A battery of 21 round lithium-ion cells lies in the dry box of a pool robot. One holder at each end keeps the cells in place; the same part must serve both ends. Positions are from the middle cell's axis, on the plane of the cells' ends.

- Cells: 18.4 mm across, 65 mm long, 46 g each, in seven columns of three.
- Columns are joined in series by welded plates 0.3 mm thick and 51 mm long. At each end three plates, 31.5 mm wide, cover two columns each, and one, 12 mm wide, covers the last column. Plates must not touch one another.
- The welder needs free access to the plates.
- Room: 150 mm across the columns, 64 mm high and 80 mm along the cells, for the whole pack.
- Jolts of 2 g in any direction, without cells rocking.
- Must not feed a fire.
- 100,000 a year.

Cells that rock would tear their welds, so each holder reaches over 11 mm of every cell. The bores are 18.32 mm at the cells' ends, a light press, and open by 0.55 degrees toward the mouth for the mould and for easy loading. They thus grip the last 4 mm of a cell and have 0.13 mm of play at the mouth; held tight at both ends, the cell can't rock. At 19.5 mm pitch, 1 to 1.2 mm of plastic stays between neighbours, and the block measures 138.4 x 60.4 mm.

Five ribs, 1.2 mm high, run across the cells' ends; the inner three are 6.6 mm wide and the outer two 4.3 mm. They overlap each cell's edge by about 2.7 mm and so stop it endways. They also fence the plates off: the gaps between them are 32.4 mm for the wide plates and 12.9 mm for the narrow one. Turned half round, the same pattern suits the other end, so one mould does both. Everything between the ribs is open to the welder.

Twelve 6 mm holes take out the thick spots where four cells meet, and sixteen of 3.5 mm those along the block's edges. Without the sixteen, these spots would be up to 6.3 mm thick beside walls of 1 to 1.5 mm, and they would sink and pull the bores out of round. Each hole lies midway between two cells and 3.2 mm from the edge, which leaves walls of 1.3 to 1.5 mm, and up to 3.7 mm in the corners beside it, much as round the twelve. The sixteen stop 1 mm short of the cells' ends: run through, the four on the short sides would break out beside the outer ribs in slits 0.6 mm wide. The flame-retardant PC-ABS is injection moulded, with pins on the core for the cells and the ribs in the cavity.

The model, in CadQuery:

```python
"""Cell holder. The cells' ends lie at z = 0, against ribs that also keep the plates apart. A holder grips each end, so that no cell can rock."""

import math
import cadquery as cq

cell_d = 18.4
cell_pitch = 19.5
holder_t = 11
holder_lip = (6.6, 1.2)
edge_hole = (3.5, 3.2, 1)  # width, distance from the block's edge, floor left at the cells' ends
pack_size = (6 * cell_pitch + 21.4, 2 * cell_pitch + 21.4)
pin_draft = 0.55  # degrees, on the bores, the holes and the block's sides; the ribs have none


def slope(degrees):
    return math.tan(math.radians(degrees))


def post(z, way, d, length, draft):
    """A round post, d across at height z, that narrows by the draft as it runs along the way."""
    return cq.Solid.makeCone(d / 2, d / 2 - length * slope(draft), length, cq.Vector(0, 0, z), cq.Vector(0, 0, way))


cell_grid = [(cell_pitch * (i - 3), cell_pitch * (j - 1)) for i in range(7) for j in range(3)]
# The thick spots between neighbouring outer cells: twelve along the long sides and four along the short ones
edge_spots = [(cell_pitch * (i - 2.5), s * (pack_size[1] / 2 - edge_hole[1])) for i in range(6) for s in (-1, 1)]
edge_spots += [(s * (pack_size[0] / 2 - edge_hole[1]), cell_pitch * (j - 0.5)) for j in range(2) for s in (-1, 1)]

outline = cq.Sketch().rect(*pack_size).vertices().fillet(9)
cell_bore = post(0, 1, cell_d - 0.08, holder_t, -pin_draft)
inner_hole = post(holder_t, -1, 6, holder_t, pin_draft)
outer_hole = post(holder_t, -1, edge_hole[0], holder_t - edge_hole[2], pin_draft)  # blind: the outer ribs would cover four only in part

ribs = (
    cq.Workplane("XY", origin=(0, 0, -holder_lip[1]))
    .pushPoints([(k * cell_pitch, 0) for k in (-3.5, -1.5, 0.5, 2.5, 3.5)])
    .rect(holder_lip[0], pack_size[1])
    .extrude(holder_lip[1])
    .intersect(cq.Workplane("XY", origin=(0, 0, -holder_lip[1])).placeSketch(outline).extrude(holder_lip[1]))
)
holder = (
    cq.Workplane("XY")
    .placeSketch(outline)
    .extrude(holder_t, taper=pin_draft)
    .pushPoints(cell_grid)
    .cutEach(lambda loc: cell_bore.moved(loc))
    .pushPoints([(cell_pitch * (i - 2.5), cell_pitch * (j - 0.5)) for i in range(6) for j in range(2)])
    .cutEach(lambda loc: inner_hole.moved(loc))
    .pushPoints(edge_spots)
    .cutEach(lambda loc: outer_hole.moved(loc))
    .union(ribs)
)

result = holder
```
